Design the stub axle for the faster compound gear in a robot's wrist drive. There are two in each robot, 6,000 a year. Heights are from the floor of its seat.

**Seat:** a 46 mm bore, 6 mm deep, with an M12 thread in its centre. A friction shim 0.5 mm thick lies on the floor. The bore's centre is 0.4 mm off the gear's nominal axis, across the line to the next gear.

**Gear:** it runs on two needle cages, 28 × 33 × 17, directly on the axle, at 13 to 30 and 39 to 56 mm. A thrust washer 42 across starts at 9.5 mm, and a second one ends at 59.5 mm and must be kept there. Both are 2.5 mm thick, with a 29 mm bore that is chamfered 1.6 mm on its lower side.

**Load at peak:** 11.2 kN at 45 mm and 3.8 kN at 22 mm, which may add up.

The fitter must be able to shift the gear by a few tenths towards its neighbour, to close the backlash, and then lock it. It runs in oil. The cover is 68 mm above the seat.

The 0.4 mm offset becomes the adjuster. The foot, 45.98 across, is turned 0.4 mm off the journal's axis, so turning it in its bore moves the gear. One M12 screw through the axle locks it. The load's 15 kN on 0.4 mm turns the foot with only 6 N·m, which the clamped shim easily holds. Tipping asks more: 11.2 kN × 45 mm + 3.8 kN × 22 mm = 588 N·m at the floor. So the screw is of class 12.9, tightened to 120 N·m for 62 kN. One edge of the foot starts to lift at about 375 N·m, so it does gape a little at peak, but the foot tips over only at 62 kN × 22.2 mm, or about 1,375 N·m.

Needles run on the journal itself, so it is 16MnCr5, turned, case-hardened and ground to 27.99 mm. At its root the forces add up to 445 N·m, or about 220 MPa with the 13.5 mm hole. A 2 mm fillet eases that corner.

The screw's head is sunk 12.5 mm, below the top face. A slot across that face takes a hollow key, which holds the setting while the screw is tightened. A groove takes the circlip above the upper washer. The hole has 0.75 mm of play round the screw, enough for the offset.

CAD program (CadQuery, mm):

```python
"""Fast axle. The journal's axis is z, and the floor of the seat lies at z = 8."""

import cadquery as cq

TIGHT = 0.02
CLEAR = 13.5
HEAD = 18

# A stub axle that is screwed down on a wide foot; heights are from z = 0.
BORE = 28
SOLE = 8
SHOULDER = 17.5
FILLET = 2
# To DIN 471: the groove's diameter and width.
GROOVE = 26.6
WIDE = 1.6

AXLE_TOP = 72
CIRCLIP_AT = 67.5
FAST_FOOT = 46
FAST_SCREW_SEAT = 59.5
GRIP_SHIM = 0.5
ECCENTRIC = 0.4
EDGE = 0.8  # lead-in at each end

foot_bottom = SOLE + GRIP_SHIM
foot = (
    cq.Workplane("XY", origin=(ECCENTRIC, 0, foot_bottom))
    .circle((FAST_FOOT - TIGHT) / 2)
    .extrude(SHOULDER - foot_bottom)
    .faces("<Z")
    .edges()
    .chamfer(EDGE)
)

journal = (
    cq.Workplane("XY", origin=(0, 0, SHOULDER))
    .circle((BORE - 0.01) / 2)
    .extrude(AXLE_TOP - SHOULDER)
    .faces(">Z")
    .edges()
    .chamfer(EDGE)
)

axle = (
    foot.union(journal)
    .edges(
        cq.selectors.BoxSelector(
            (-BORE / 2 - 1, -BORE / 2 - 1, SHOULDER - 0.5),
            (BORE / 2 + 1, BORE / 2 + 1, SHOULDER + 0.5),
            boundingbox=True,
        )
    )
    .fillet(FILLET)
)

groove = (
    cq.Workplane("XY", origin=(0, 0, CIRCLIP_AT))
    .circle(GROOVE)
    .circle(GROOVE / 2)
    .extrude(WIDE)
)

# for the hollow key that turns the fast axle while its screw is tightened
axle_slot = (
    cq.Workplane("XY", origin=(0, 0, AXLE_TOP - 2.5))
    .slot2D(BORE + 8, 6)
    .extrude(2.5)
)

result = (
    axle.cut(groove)
    .copyWorkplane(cq.Workplane("XY", origin=(0, 0, AXLE_TOP)))
    .cboreHole(CLEAR, HEAD + 2, AXLE_TOP - FAST_SCREW_SEAT)
    .cut(axle_slot)
)
```
